- Holds the upper bearing of a ride-on machine's steering wheel shaft inside the steering column.
- Datum: the shaft's axis, which leans back 20 degrees. The part's upper face is square to it.
- Bearing: a two-bolt flange unit for a 20 mm shaft, 60 mm wide, with M10 bolts 90 mm apart across the machine. Its turning ring is 28.2 mm across. The bolts go in from above, and nobody can hold a nut below.
- The column's two steel sides have inner faces 216 mm apart, evenly about the axis.
- A driver who pulls himself up, or leans on the wheel, puts 500 N on it in any direction.
- Dry, indoors. 400 a year.

Since no nut can be held below, the plate itself carries the threads. That sets its thickness: 10 mm gives an M10 bolt one diameter of thread.

It is S235, laser-cut and tapped, and welded between the column's sides over the full 216 mm. It is 82 mm deep and reaches 32 mm behind the axis, just enough to support the 60 mm wide flange.

A 44 mm hole lets the shaft and the bearing's inner ring turn clear. That is also the weakest section, with 38 mm of width left. If the driver leans straight down with 500 N and the ends are taken as merely resting, the moment is 500 × 216 / 4 = 27 N m. The modulus is 38 × 10² / 6 = 633 mm³, which gives 43 MPa. The welded ends make it lower still.

CAD program (build123d, mm):

```python
"""Bearing plate, drawn where it sits in the machine.

The origin lies on the floor under the front wheel's steering pivot; z is up, -y is forward and +x is the driver's left.
The shaft's axis meets the plate's upper face at about (0, -58, 1116).
"""

import math
from build123d import *

UP = (0, 0, 1)
LEFT = (1, 0, 0)


def at(point, way=UP, x=None):
    """A place whose z axis points along way."""
    return Location(Plane(point, x_dir=x, z_dir=way))


def polar(radius, degrees, centre=(0, 0)):
    return centre[0] + radius * math.cos(math.radians(degrees)), centre[1] + radius * math.sin(math.radians(degrees))


def rect(u0, u1, v0, v1, radius=0):
    return [(u0, v0, radius), (u1, v0, radius), (u1, v1, radius), (u0, v1, radius)]


def contour(corners, inset=0):
    """A closed wire through corners (u, v, radius), with each side moved inward by inset (one number, or one a side)."""
    count = len(corners)
    points = [Vector(*c[:2]) for c in corners]
    hand = math.copysign(1, sum(points[k - 1].cross(points[k]).Z for k in range(count)))
    insets = inset if isinstance(inset, list) else [inset] * count
    ways = [(points[(k + 1) % count] - points[k]).normalized() for k in range(count)]
    turns = []
    for k, corner in enumerate(corners):
        into, out, before, after = ways[k - 1], ways[k], insets[k - 1], insets[k]
        sine = into.cross(out).Z
        tip = points[k] + (out * before - into * after) * (hand / sine)
        radius = corner[2] if len(corner) > 2 else 0
        radius = radius and max(radius - math.copysign(1, sine * hand) * (before + after) / 2, 0)
        half = math.atan2(abs(sine), into.dot(out)) / 2
        reach = radius * math.tan(half)
        turns.append((tip - into * reach, tip + (out - into).normalized() * radius * (1 / math.cos(half) - 1), tip + out * reach, radius))
    edges = []
    for (start, middle, end, radius), following in zip(turns, turns[1:] + turns[:1]):
        if radius:
            edges.append(Edge.make_three_point_arc(start, middle, end))
        if (following[0] - end).length > 1e-6:
            edges.append(Edge.make_line(end, following[0]))
    return Wire(edges)


def spots(plane, *points, rise=0):
    """Places at points (u, v) of a plane, or of a place's own XY plane."""
    return [(plane.location if isinstance(plane, Plane) else plane) * Pos(u, v, rise) for u, v in points]


def pad(plane, corners, depth, mode=Mode.ADD, both=False):
    extrude(plane * Face(contour(corners)), depth, dir=plane.z_dir, both=both, mode=mode)


def drill(places, diameter, reach=20):
    with Locations(*places):
        Cylinder(diameter / 2, 2 * reach, mode=Mode.SUBTRACT)


PLATE_T = 6
TAPPED_T = 10
SHAFT_Y = -202  # with JOINT_Z, the joint at the foot of the wheel's shaft
JOINT_Z = 721
RAKE = 20
WHEEL_AXIS = at((0, SHAFT_Y, JOINT_Z), (0, *polar(1, 90 - RAKE)), LEFT)
TOP_BEARING = 420
HEAD_BEARING = WHEEL_AXIS * Pos(0, 0, TOP_BEARING)
SMALL_FLANGE = (20, 90, 60, 12, 33, 28.2, 113, 12)
COLUMN_X = 114
COLUMN_IN = COLUMN_X - PLATE_T


def flange_bolts(place, size):
    return spots(place, (-size[1] / 2, 0), (size[1] / 2, 0))


with BuildPart() as plate:
    pad(Plane(HEAD_BEARING).offset(-TAPPED_T), rect(-COLUMN_IN, COLUMN_IN, -50, 32), TAPPED_T)
    drill([HEAD_BEARING], 44)
    drill(flange_bolts(HEAD_BEARING, SMALL_FLANGE), 10)

result = plate.part
```
